Steel roll shafts rest in V-shaped notches cut in 25 mm steel plates. Please design the lining that keeps the shafts from being scored and leaves no metal dust.

Each notch has two flat flanks, 30 degrees from level. Measure along a flank from the point where the two would meet. A round relief takes away the first 18.5 mm, and the shortest flank ends at 104 mm. Shafts are 76 to 152 mm thick and are always lowered in from above.

The heaviest roll puts 17.2 kN on a notch. In an emergency stop one flank takes 12 kN, along a line as long as the plate is thick. Worn linings are changed on site with hand tools. The vehicle has four notches with two flanks each, which makes 480 linings a year.

Phenolic laminate is hard enough for a line load of 12 kN over 25 mm, yet softer than a steel shaft, and it sheds no metal. The peak pressure under the thinnest shaft is still to be tested on a sample.

A strip 6 mm thick is sawn to 25 x 77 mm, so it covers the plate's width and runs from 19 to 96 mm along the flank. A shaft touches at (r + 6) x tan 30°, which is 25 mm for the thinnest and 47 mm for the thickest. On the strip itself that is 6 to 28 mm from its lower end.

So the two M5 screws go higher up, at 41 and 65 mm, and are countersunk. The nearest head begins at 35 mm, and no shaft rests on it while the strip is new. But 7 mm from its line of contact, the thickest shaft stands only 7² / (2 x 76) = 0.3 mm clear of the face, so with flush heads that much wear would put it on steel. Both countersinks therefore sink the heads 1 mm below the face, which leaves 6 - 1 - 3.1 = 1.9 mm of laminate under them. A strip is changed before it has worn by 1 mm, when the shaft would still be 0.3 mm clear of the heads. With two screws and no glue, a strip is changed in minutes.

CAD program (CadQuery, mm):

```python
"""Liner. x runs up the flank from the strip's lower end, 19 mm from where the flanks would meet; z = 0 lies on the steel."""

import cadquery as cq

CLEAR = {3: 3.4, 4: 4.5, 5: 5.5, 6: 6.6, 8: 9, 10: 11, 12: 13.5, 16: 17.5, 20: 22}  # ISO 273 medium
PLATE_T = 25
LINER_T = 6
LINER_L = 77
LINER_HOLES = (41, 65)
HEAD_SINK = 1  # the screws' heads lie this far under the face, so that a worn strip keeps the shaft off them


def countersunk(body, points, m, sink=0):
    """sink: how far the heads lie under the face; the 90 degree cone runs on up to it."""
    return (
        body.faces(">Z")
        .workplane(origin=(0, 0, 0))
        .pushPoints(points)
        .cskHole(CLEAR[m], 2 * (1.12 * m + sink), 90)
    )


part = cq.Workplane("XY").box(LINER_L, PLATE_T, LINER_T, centered=(False, True, False))
part = countersunk(part, [(x, 0) for x in LINER_HOLES], 5, HEAD_SINK)

result = part
```
